Inside the mover of a magnetically coupled cylinder, a ring is needed between the magnet stack's outer wear ring and the end plate. It also houses a rubber scraper that wipes the tube. There is one at each end, 3,000 a year.

The mover's bore is 10 mm and the tube through it is 7 mm outside. From the wear ring's face to the end plate is 3.25 mm; the plate has an 8 mm hole. The scraper's heel is 8.8 mm across, 1.5 mm long, and lies against the plate.

The magnet stack pushes toward either end with up to 25 N. It has small length errors and must not rattle. The ring must not disturb the magnets' field or touch the tube.

Brass is non-magnetic and turns cleanly, so the ring is parted off bar in free-cutting brass and nickel-plated. Its outside is 9.95 mm, to slide into the bore, and its 7.4 mm hole stays 0.2 mm off the tube.

The ring is 3.15 mm long, 0.1 mm short of the room. A recess 9.1 mm across takes the scraper and is only 1.2 mm deep. The rubber heel then has 1.3 mm for its 1.5 mm, is squeezed by 0.2 mm, and takes up the stack's length errors as a spring.

If the magnets push harder, the rim meets the end plate after 0.1 mm and carries the load on metal: 25 N on 12.7 mm² is 2 MPa.

CAD program (FreeCAD, mm):

```python
"""Spacer."""

import FreeCAD as App
import Part
from FreeCAD import Vector

MAGNETS, MAGNET_T, YOKE_T = 4, 3, 1.5
STACK_PITCH = MAGNET_T + YOKE_T
STACK_L = MAGNETS * STACK_PITCH + YOKE_T
MOVER_L = 32
MOVER_RING_L = 3
STACK_PLAY = 0.1  # at each end of the outer stack; the scrapers' rubber takes it up
SPACER, SPACER_L, SPACER_RECESS = (9.95, 7.4), (MOVER_L - STACK_L) / 2 - MOVER_RING_L - STACK_PLAY, (9.1, 1.2)
Z = Vector(0, 0, 1)


def hole(piece, at, way, d, depth):
    """Cuts a hole into the piece that is being built."""
    return piece.cut(Part.makeCylinder(d / 2, depth, at, way))


def ring(size, length):
    outer = Part.makeCylinder(size[0] / 2, length)
    inner = Part.makeCylinder(size[1] / 2, length)
    return outer.cut(inner)


spacer = ring(SPACER, SPACER_L)
spacer = hole(spacer, Vector(0, 0, SPACER_L), -Z, *SPACER_RECESS)

result = spacer
Part.show(result)
```
